Please design the body of a hand-worked diaphragm shut-off valve for high-purity inert gas: 10 bar, 15 bar on test, 150 standard l/min. Datum: the middle of the flow axis, y along the flow, z toward the operator.

- Both ends: a joint with a 7/8-14 nut, sealing on a 19.8 × 11.2 mm flat metal gasket on a 14.5 mm circle, round a 10.2 mm bore. Sealing tips at y ±38.5.
- A metal foil, 28.6 mm across, seals at z 20; its middle 26 mm must be free. A bonnet presses on its rim, pulled down by an M30 × 1 nut at 40 N m. The nut reaches back to z 13.
- A plastic seat ring, 11.5 mm across with a 7.5 mm bore, has its foot at z 16.5. Its shoulder slopes in from z 18.5. Gas beneath must never lift it.
- A bracket touches the back at z −15, with two M5 screws opposite each other on a 20 mm circle, 35° from the x axis toward y.

We need 120 a year.

Gas has to rise through the seat and leave beside it, under the foil. So the inlet runs in along the axis and turns up through a 7.5 mm hole, while a 6 mm hole at y 9.9 leads back down to the outlet. Both axial ways are 8 mm, opening to 10.2 mm at the ends.

The body is 316L, milled from flat bar to 34 × 39 × 26.5 mm. Its two threaded ends and its round neck are turned.

The foil seals metal to metal on a raised bead 0.3 mm wide. The nut's 40 N m gives about 40 / (0.2 × 0.030) = 6.7 kN, or 260 MPa on that bead.

At 15 bar the gas could push the seat up with 1.5 × π × (5.75² − 3.75²) = 90 N. A collar 0.5 mm thick therefore stands round it and is staked 0.3 mm inward, over the sloping shoulder. The seat can't be changed afterwards; it is renewed with the body.

The M5 holes are tapped 8 mm deep and pass beside the gas way.

CAD program (OpenSCAD, mm):

```openscad
// Large valve body.

$fn = 96;
eps = 0.01;

DRILL_POINT = 0.3;  // height of a 118 degree point, in diameters
M5_D = 5;
M5_P = 0.8;

// two M5 holes in the back, for the bracket
BODY_BACK = 15;
BODY_SCREWS = 20;
BODY_TAP = 8;
SCREW_ANGLE = 35;

// face seal 1/2
BEAD = 0.4;
BEAD_R = 1;
GLAND_COLLAR = 4.8;
SEAL_THREAD_D = 22.23;
SEAL_THREAD_P = 1.814;
SEAL_BORE = 10.2;
SEAL_BEAD = 14.5;
SEAL_NOSE = 19.4;
SEAL_MALE = 19;
SEAL_RELIEF = 3;

RIM_BEAD_CREST = 0.3;
RIM_BEAD_H = 0.5;

// large valve
half = 38.5;
w = 34;
way = 8;
thread_d = 30;
thread_p = 1;
neck = 28.4;
rim = 28.6;
chamber = 26;
inlet = 7.5;
seat = 11.5;
collar = 12.5;
outlet = 6;
outlet_y = 9.9;

VALVE_TOP = 11.5;
VALVE_THREAD_FROM = 13.5;
VALVE_LAND = 20;
VALVE_FLOOR = 18.5;
VALVE_PAST = 1;
VALVE_PORT_FLOOR = 16;
VALVE_EDGE = 2;
VALVE_FACE = VALVE_LAND - RIM_BEAD_H;
VALVE_SEAT_BOTTOM = 16.5;
SEAT_STAKE = 0.3;  // a coned punch leans the collar in so far, over the seat's shoulder
closed = 2 * SEAT_STAKE;

UPWARD = [-90, 0, 0];  // turn Z up or down the line
DOWNWARD = [90, 0, 0];

// A turned piece, from (diameter, z) pairs.
module turned(points) {
    rotate_extrude()
        polygon([for (p = points) [p[0] / 2, p[1]]]);
}

// A blind hole with the drill's point.
module drill(d, mouth, floor) {
    way_in = sign(floor - mouth);
    turned([
        [0, mouth - way_in * eps],
        [d, mouth - way_in * eps],
        [d, floor],
        [0, floor + way_in * DRILL_POINT * d]
    ]);
}

// A blind tapped hole, drilled three pitches deeper.
module tap(d, p, mouth, depth) {
    drill(d - p, mouth, mouth + depth + 3 * p);
    translate([0, 0, mouth - eps])
        cylinder(d = d, h = depth + eps);
}

// Profile of an outside thread with its lead-in.
function stud(d, p, root, tip) =
    [[d, root], [d, tip - 0.6 * p], [d - 1.2 * p, tip]];

module bead() {
    translate([0, 0, -BEAD_R])
        rotate_extrude()
            translate([SEAL_BEAD / 2, 0])
                circle(r = BEAD_R);
}

// A male face seal turned on a body.
module male_end() {
    turned(concat(
        [[0, -SEAL_MALE - 1], [SEAL_NOSE, -SEAL_MALE - 1], [SEAL_NOSE, SEAL_RELIEF - SEAL_MALE]],
        stud(SEAL_THREAD_D, SEAL_THREAD_P, SEAL_RELIEF - SEAL_MALE, -GLAND_COLLAR),
        [[SEAL_NOSE, -GLAND_COLLAR], [SEAL_NOSE, -BEAD], [0, -BEAD]]
    ));
    bead();
}

module block() {
    length = 2 * (half - SEAL_MALE);
    translate([0, 0, -BODY_BACK])
        linear_extrude(BODY_BACK + VALVE_TOP)
            hull() {
                square([w - 2 * VALVE_EDGE, length], center = true);
                square([w, length - 2 * VALVE_EDGE], center = true);
            }
}

// Neck, thread, rim bead, chamber and the staked collar around the seat.
module valve_top() {
    middle = (chamber + rim) / 2;
    turned(concat(
        [[0, VALVE_TOP - 1], [neck, VALVE_TOP - 1], [neck, VALVE_THREAD_FROM]],
        stud(thread_d, thread_p, VALVE_THREAD_FROM, VALVE_FACE),
        [
            // a ridge whose narrow crest beds in and seals metal to metal
            [rim, VALVE_FACE],
            [middle + RIM_BEAD_CREST, VALVE_LAND],
            [middle - RIM_BEAD_CREST, VALVE_LAND],
            [chamber, VALVE_FACE],
            [chamber, VALVE_FLOOR],
            [collar, VALVE_FLOOR],
            [collar - closed, VALVE_FACE],
            [seat - closed, VALVE_FACE],
            [seat, VALVE_FLOOR],
            [seat, VALVE_SEAT_BOTTOM],
            [0, VALVE_SEAT_BOTTOM]
        ]
    ));
}

difference() {
    union() {
        block();
        valve_top();
        for (turn = [UPWARD, DOWNWARD])
            rotate(turn) translate([0, 0, half]) male_end();
    }

    for (turn = [UPWARD, DOWNWARD])
        rotate(turn) drill(SEAL_BORE, half, VALVE_PORT_FLOOR);
    rotate(DOWNWARD) drill(way, half, -VALVE_PAST);
    rotate(UPWARD) drill(way, half, outlet_y - VALVE_PAST);

    drill(inlet, VALVE_FACE, 0);
    translate([0, outlet_y, 0]) drill(outlet, VALVE_FACE, 0);

    for (a = [0, 180])
        rotate([0, 0, SCREW_ANGLE + a])
            translate([BODY_SCREWS / 2, 0, 0])
                tap(M5_D, M5_P, -BODY_BACK, BODY_TAP);
}
```
